- Lower half of the air thrust bearing of a grinding spindle, 3000 rpm. It also keeps slurry out. 60 a year.
- Datum: the spindle's axis at the wheel's grinding face, z up.
- Hardened shaft: nose 110 mm; collar 170 mm in diameter, z = 100 to 125, with a 20 µm air film on each side.
- Housing above, 220 mm in diameter: its end face at z = 125.02, with that of the sleeve in it, is the upper thrust face. It has a pilot of 211.96 mm, 4.2 mm high. Air at 5 bar comes from a 4 mm hole in this face, 98 mm off the axis toward -y. Six M8 threads in the same face lie evenly on a 196 mm circle, the first toward +x.
- A ring, 155.9 mm outside, 124.1 mm bore and 5 mm thick, is bonded in from below to shut the air gallery.
- The wheel mount turns below z = 58.
- Rubber lips with a 219 mm opening wipe the spindle's outside. With the head fully up they lie at z = 70 to 74.
- Hanging load: shaft 27, mount 15, rotor 4 and wheel 2 kg, together 48 kg.

The depth of one recess sets both thrust films: 25 mm of collar plus 2 × 0.02 mm makes 25.04 mm. I therefore turn thrust face and joint face in one chucking. CuSn12 bronze is kind to the hardened collar if the air fails.

Sixteen jets of 0.6 mm on a 140 mm circle feed the film from a gallery below. The 48 kg weigh 470 N. On π/4 × (170² − 113²) = 12,700 mm² that is 0.037 MPa, against 0.5 MPa of supply. An O-ring seals the air's way across the joint.

The bore is 110.6 mm. Air leaves through the 0.3 mm gap round the nose and keeps slurry out. A 7 mm hole vents the rim of the collar.

A 4 mm rim fits over the housing's pilot with 0.04 mm of play and stops 0.2 mm short of its shoulder, so the flat faces meet. Six M8 screws hold the cap, their heads sunk in the underside. The lower edge has a 3 mm bevel, which leads the cap back into the rubber lips.

CAD program (CadQuery, mm):

```python
"""Thrust cap. The lower thrust face, plain, with a row of jets from a gallery below. Its air leaves by the gap round the shaft's nose, and keeps the slurry out."""

import cadquery as cq

CLEAR, HEAD = 9, 13  # M8 cap screws
LEAD_IN, EDGE = 1, 0.5
AIR = 0.02
JET = 0.6
JETS = 16
FEEDER = 4
VENT = 7
RIM_H = 4
SPINDLE_D = 220
COLLAR_Z = (100, 125)
SPINDLE_CIRCLE = 196
THRUST_JETS_D = 140
THRUST_PILOT = 212
THRUST_CAP_LOW, GALLERY_RING = COLLAR_Z[0] - 30, (16, 5)  # the ring that shuts the thrust cap's gallery: width, thickness
RING_BORE, RING_CORD = 8, 1.5  # O-ring 8x1.5, squeezed by a quarter


def pointed(d, depth):
    """A drill along z from the origin, with its point beyond depth."""
    return (
        cq.Workplane("XZ")
        .polyline([(0, 0), (d / 2, 0), (d / 2, depth), (0, depth + 0.3 * d)])
        .close()
        .revolve(360, (0, 0, 0), (0, 1, 0))
    )


low, face, top = THRUST_CAP_LOW, COLLAR_Z[0] - AIR, COLLAR_Z[1] + AIR
feed_z = low + 10
r, pilot, (wide, thick) = SPINDLE_D / 2, THRUST_PILOT / 2, GALLERY_RING

cap = (
    cq.Workplane("XZ")
    .polyline([
        (55.3, low),
        (r - 3, low),
        (r, low + 3),
        (r, top + RIM_H),
        (pilot + EDGE, top + RIM_H),
        (pilot, top + RIM_H - EDGE),
        (pilot, top),
        (86, top),
        (86, face),
        (55.3 + LEAD_IN, face),
        (55.3, face - LEAD_IN),
    ])
    .close()
    .revolve(360, (0, 0, 0), (0, 1, 0))
)

bottom = cq.Workplane("XY", origin=(0, 0, low))
ring_seat = bottom.circle((THRUST_JETS_D + wide) / 2).circle((THRUST_JETS_D - wide) / 2).extrude(thick)
gallery = bottom.circle((THRUST_JETS_D + 10) / 2).circle((THRUST_JETS_D - 10) / 2).extrude(feed_z + 4 - low)
cap = cap.cut(ring_seat).cut(gallery)

jets = bottom.polarArray(THRUST_JETS_D / 2, 180 / JETS, 360, JETS)
feeder = pointed(FEEDER, face - low - 4).val()
cap = cap.cut(jets.eachpoint(lambda loc: feeder.moved(loc)))
cap = cap.cut(jets.circle(JET / 2).extrude(face - low))

# air feed: O-ring groove, drilling down, and the plugged drilling in to the gallery
groove = (
    cq.Workplane("XY", origin=(0, -SPINDLE_CIRCLE / 2, top))
    .circle((RING_BORE + 2 * RING_CORD) / 2)
    .extrude(-0.75 * RING_CORD)
)
down = (
    pointed(6.5, top - feed_z + 4)
    .rotate((0, 0, 0), (1, 0, 0), 180)
    .translate((0, -SPINDLE_CIRCLE / 2, top))
)
plug = cq.Workplane("XZ", origin=(0, -r, feed_z))
cap = (
    cap.cut(groove)
    .cut(down)
    .cut(plug.circle(5 / 2).extrude(-(r - THRUST_JETS_D / 2)))
    .cut(plug.circle(6 / 2).extrude(-8.5))
)

# vents the rim of the collar
vent = cq.Workplane("XZ", origin=(0, 0, sum(COLLAR_Z) / 2)).circle(VENT / 2).extrude(-r)
cap = cap.cut(vent)

# cap screws from below, with a grip of 45 and sunk heads
screws = cq.Workplane("XY", origin=(0, 0, top - 45)).polarArray(SPINDLE_CIRCLE / 2, 0, 360, 6)
cap = cap.cut(screws.circle(CLEAR / 2).extrude(45)).cut(screws.circle((HEAD + 2) / 2).extrude(-12))

result = cap
```
